- The inner chassis of a glider is screwed to the front cap only. This part supports its aft end from the aft cap, which is put on last and blind.
- Datum: aft face of the chassis' last disc, on the hull axis, z aft.
- A threaded stud, M10 × 1, stands 13 mm out of the disc. The part must also act as its nut and clamp the disc.
- The cap's inner face is at z = 171. It has a socket 12 mm in diameter and 12 mm deep, with its mouth opened to 16 mm.
- Before the cap goes on, the chassis can hang up to 3 mm low at the socket.
- Load: 90 N sideways at the socket. Dry air.
- Yearly need: two.

One turned bar can be both nut and support. It is 181 mm long, so its tip enters the socket by 10 mm and stops 2 mm short of the bottom; the cap then seats on its own flange and not on the pin.

The body is 16 mm bright bar. With 90 N at the tip, bending is worst at the cross hole, at most 90 × 146 / 189 = 70 MPa, so 6061 is ample.

The tip is 11.9 mm, a 0.1 mm slip fit, with a 2 mm chamfer. Its end is then 7.9 mm across, and in a 16 mm mouth it finds the socket from 4 mm off centre, more than the 3 mm the chassis can hang.

The M10 × 1 thread is 15 mm deep, which takes the whole stud. A 5 mm cross hole at z = 30 lets a rod tighten the round bar.

The part in CadQuery (millimetres):

```python
"""Steady pin. The centre bar's aft nut; its tip rests in the aft cap and carries that end of the chassis."""

from math import radians, tan
import cadquery as cq

NOSE_L = 500
TUBE_L, RING_FLANGE = 1000, 10
TAIL_AT = NOSE_L + TUBE_L + 2 * RING_FLANGE
SLIP = 0.1
EDGE = 0.5
SPIGOT_L = 25
CAP_FLANGE = 8
CAP_T = 18
FRONT_CAP_AT, AFT_CAP_AT = NOSE_L - SPIGOT_L - CAP_FLANGE, TAIL_AT + SPIGOT_L + CAP_FLANGE
DISC_T = 8
THRUST_T = 10
PILLAR_L = 142
SPACER_L = 56
GUIDE_AT = FRONT_CAP_AT + CAP_T + PILLAR_L
THRUST_AT = GUIDE_AT + DISC_T + PILLAR_L
FRONT_DISC_AT = THRUST_AT + THRUST_T + SPACER_L
BAR_STUD = 13
BAR_L = 505
BAR_AT = FRONT_DISC_AT + DISC_T
AFT_DISC_AT = BAR_AT + BAR_L
PITCH_BLOCK_AT = AFT_DISC_AT + DISC_T
STEADY_D, STEADY_TIP_D, STEADY_SOCKET = 16, 12, 12
STEADY_L = AFT_CAP_AT - CAP_T + STEADY_SOCKET - 2 - PITCH_BLOCK_AT

BAR_THREAD = (10, 1)

body_r = STEADY_D / 2
tip_r = (STEADY_TIP_D - SLIP) / 2
shoulder = STEADY_L - 14

# A blind thread is drilled three pitches deeper.
thread_d, pitch = BAR_THREAD
thread_depth = BAR_STUD + 2
core_r = (thread_d - pitch) / 2
core_depth = thread_depth + 3 * pitch

piece = (
    cq.Workplane("XZ")
    .polyline([
        (0, 0),
        (body_r - EDGE, 0),
        (body_r, EDGE),
        (body_r, shoulder - EDGE),
        (body_r - EDGE, shoulder),
        (tip_r, shoulder),
        (tip_r, STEADY_L - 2),
        (tip_r - 2, STEADY_L),
        (0, STEADY_L),
    ])
    .close()
    .revolve(360, (0, 0, 0), (0, 1, 0))
)

threaded_hole = (
    cq.Workplane("XZ")
    .polyline([
        (0, 0),
        (thread_d / 2, 0),
        (thread_d / 2, thread_depth),
        (core_r, thread_depth),
        (core_r, core_depth),
        (0, core_depth + core_r / tan(radians(59))),
    ])
    .close()
    .revolve(360, (0, 0, 0), (0, 1, 0))
)

cross_hole = cq.Workplane("YZ", origin=(0, 0, 30)).circle(5 / 2).extrude(STEADY_D, both=True)

result = piece.cut(threaded_hole).cut(cross_hole)
```
